- Closes the magnetic circuit behind a ring of 20 alternating magnets in an alternator, and holds them to the turning aluminium housing. Two per machine, 1,200 a year.
- Datum: machine axis and the housing's seat face.
- Housing: a centring boss of radius 55 mm, 2.5 mm high; a flat seat out to radius 76 mm; beyond it a bed of elastic adhesive, 0.3 mm deep. The housing's inside radius is 150 mm, with a 2 mm corner at the floor.
- Ten M5 screws at radius 65 mm, 36° apart. They also pass through a sheet that places the magnets.
- Magnets: radius 75 to 143 mm, corners reaching 144.1 mm, about 2,000 mm² each, crossing field about 0.58 T.
- The opposite ring pulls this one off its seat with up to 4,000 N.
- Enclosed, but damp can gather.

Flux decides the thickness. A magnet sends about 0.58 T × 2,000 mm² = 1.16 mWb into the ring, and half turns each way. Through 6 mm of steel over the magnets' 68 mm width that is 1.4 T. At 4 mm it would be 2.1 T, beyond what mild steel carries well.

S235 plate is cheap and magnetically good enough, since the field in it stands still. A flat ring is laser cut without tooling, then zinc plated against damp.

The outside radius of 148 mm covers the magnets' corners and still clears the housing's corner. The bore has 0.15 mm of play on the boss and does the centring. The ten screw holes can therefore be a loose 5.8 mm, and they never fight the boss. The pull comes to 400 N for each screw, but it acts outside them, at a mean radius of about 113 mm. The adhesive lies right behind the magnets and takes most of it, at about 0.08 MPa. Should it let go, the ring would pry on the edge of its bore, and each screw would carry up to 400 N × 58 mm / 10 mm = 2,300 N. A stainless M5 of class 70 still holds that, as it bears about 5,000 N.

The model, in OpenSCAD:

```openscad
// Back iron.

$fn = 360;

BOSS_R = 55;
M5_CLEAR = 5.8;
POLES = 20;
IRON_R = 148;
IRON_T = 6;
IRON_PLAY = 0.15;
IRON_SCREWS = POLES / 2;
IRON_SCREW_R = 65;
POLE_PITCH = 360 / POLES;
IRON_HOLES = [
    for (i = [0 : IRON_SCREWS - 1])
        let (a = POLE_PITCH + i * 360 / IRON_SCREWS)
        IRON_SCREW_R * [cos(a), sin(a)]
];

// The outline of a flat ring with its screw holes.
module plate(outside, bore, holes, hole_d) {
    difference() {
        circle(r = outside);
        circle(r = bore);
        for (p = holes)
            translate(p) circle(d = hole_d);
    }
}

linear_extrude(height = IRON_T)
    plate(IRON_R, BOSS_R + IRON_PLAY, IRON_HOLES, M5_CLEAR);
```
